Two side plates of a keychain clasp carry a swinging gate between them. This part is the gate's pivot, fitted after the gate and for good.

Datum: pivot axis, outer face of one plate.
- Over both plates: 5.0 mm. The slot between them is 3.1 mm.
- Holes in the plates: 2.1 mm. Each outer face has a dished recess, 0.25 mm deep, 4.2 mm across at the top and 3.6 mm at its floor.
- Gate: 2.8 mm thick, hole 2.15 mm; it must turn freely through 30° for the clasp's life.
- The plates are thin castings, already plated, and must not be squeezed together or cracked.
- Side load: up to about 75 N, when a thumb forces the gate against its open stop.
- The ends are handled, so no sharp edges.
- Yearly need: 200,000.

Thin cast plates would not stand a solid rivet being hammered over, so this one is semi-tubular: only a 0.3 mm wall has to be rolled. Unleaded brass (C260) is ductile enough for that once annealed. It is cold headed from wire and left bare.

The 2.0 mm shank turns easily in the gate's 2.15 mm hole. The head is 3.5 mm across, to sit on the recess's 3.6 mm floor, and 0.6 mm thick with a rounded rim. The other end has a 1.4 mm hole with walls 0.9 mm deep, rolled out to 3.0 mm.

Between head and roll the length is 5.0 − 2 × 0.25 = 4.5 mm. Rolling to that length against a stop leaves the slot its full width.

Of the 75 N, each plate takes about half. At the hollow end that is 37.5 N on 1.6 mm², or 23 MPa.

The part in OpenSCAD (millimetres):

```openscad
/* Rivet, as set: origin on the pivot axis under the head, 0.25 mm inside the plate's outer face; hollow end toward +z. */

$fn = 96;

body_t = 5;
seat_depth = 0.25;
rivet_end_d = 3;
rivet_bore = 1.4;
rivet_d = 2;
rivet_head_d = 3.5;
rivet_head_t = 0.6;
rivet_hollow = 0.9;
rivet_point = 0.2;
rivet_grip = body_t - 2 * seat_depth;  // rolled to this length against a stop, so that the plates don't pinch the gate

bore = rivet_bore / 2;
shank = rivet_d / 2;
rim = rivet_end_d / 2;
head = rivet_head_d / 2;
under = (rim - shank + bore - shank) / 2;
over = (rim - bore) / 2;

// points of an arc about c, from angle a to angle b
function arc(c, r, a, b) =
    let (n = ceil($fn * abs(b - a) / 360))
    [for (i = [0:n]) let (t = a + (b - a) * i / n) c + r * [cos(t), sin(t)]];

module rivet() {
    rotate_extrude()
        polygon(concat(
            [[0, -rivet_head_t]],
            arc([head - rivet_head_t / 2, -rivet_head_t / 2], rivet_head_t / 2, -90, 0),
            [[head, 0], [shank, 0]],
            arc([shank + under, rivet_grip], under, 180, 0),
            arc([bore + over, rivet_grip], over, 0, 180),
            [
                [bore, rivet_grip - rivet_hollow],
                [0, rivet_grip - rivet_hollow - rivet_point]
            ]
        ));
}

rivet();
```
